- Carries a drone's radio and control units as one removable group, isolated from engine vibration.
- Four rubber mounts below, 10 mm across with M3 threads on top, at 120 x 104 mm centres.
- Units, length x width: autopilot 78 x 46, satellite receiver 36 x 36, command receiver 56 x 26, telemetry radio 70 x 28 mm. Together they weigh 165 g.
- Each unit has two M3 threads in its underside, 7 mm deep, on its long centreline and 7 mm from each end.
- Cables plug in at the units' ends, on top.
- The group goes in and out through a hatch opening of 308 x 146 mm.
- Loads reach 6 g.
- 150 a year.

At 6 g the units pull with only 10 N, so 3 mm birch plywood is stiff enough. It weighs about 33 g and doesn't screen the satellite receiver's aerial. Laser cutting places all twelve holes in one pass.

The layout settles the size. Autopilot and satellite receiver lie in line along the middle, 8 mm apart. The command receiver is on one side and the telemetry radio on the other, 5 to 6 mm clear of the autopilot. Both side units are short enough to leave the corners free for the mounts' screws. All this fits on 136 x 120 mm, which passes the hatch with 26 mm to spare across.

Every hole is 3.4 mm for M3. The units are screwed from below before the tray goes in, so only the four corner screws are driven through the hatch. An M3 x 8 leaves 5 mm of thread in a unit and doesn't reach the bottom. The corners are rounded to 10 mm.

CAD program (FreeCAD, mm):

```python
"""Tray."""

import FreeCAD as App
import Part
from FreeCAD import Vector

CLEAR = {3: 3.4, 4: 4.5, 5: 5.5, 6: 6.6}  # clearance holes
CORNER_R = 10
TRAY = (136, 120)
TRAY_THICK = 3
TRAY_HOLES = (120, 104)
UNITS = {"Autopilot": ((-20, 0), (78, 46, 16)), "Satellite receiver": ((45, 0), (36, 36, 14)), "Command receiver": ((0, -42), (56, 26, 14)),
         "Telemetry radio": ((0, 42), (70, 28, 15))}  # place on the tray and size
UNIT_SCREW_INSET = 7


def corners(size):
    return [(i * size[0] / 2, j * size[1] / 2) for i in (-1, 1) for j in (-1, 1)]


def cut_holes(plate, places, d):
    return plate.cut([Part.makeCylinder(d / 2, TRAY_THICK + 2, Vector(x, y, -1)) for x, y in places])


def unit_screws(name):
    (x, y), size = UNITS[name]
    return [(x + end * (size[0] / 2 - UNIT_SCREW_INSET), y) for end in (-1, 1)]


tray = Part.makeBox(*TRAY, TRAY_THICK, Vector(-TRAY[0] / 2, -TRAY[1] / 2, 0))
tray = tray.makeFillet(CORNER_R, [e for e in tray.Edges if e.BoundBox.ZLength > TRAY_THICK / 2])
tray = cut_holes(tray, [*corners(TRAY_HOLES), *(at for name in UNITS for at in unit_screws(name))], CLEAR[3])

result = tray
Part.show(result)
```
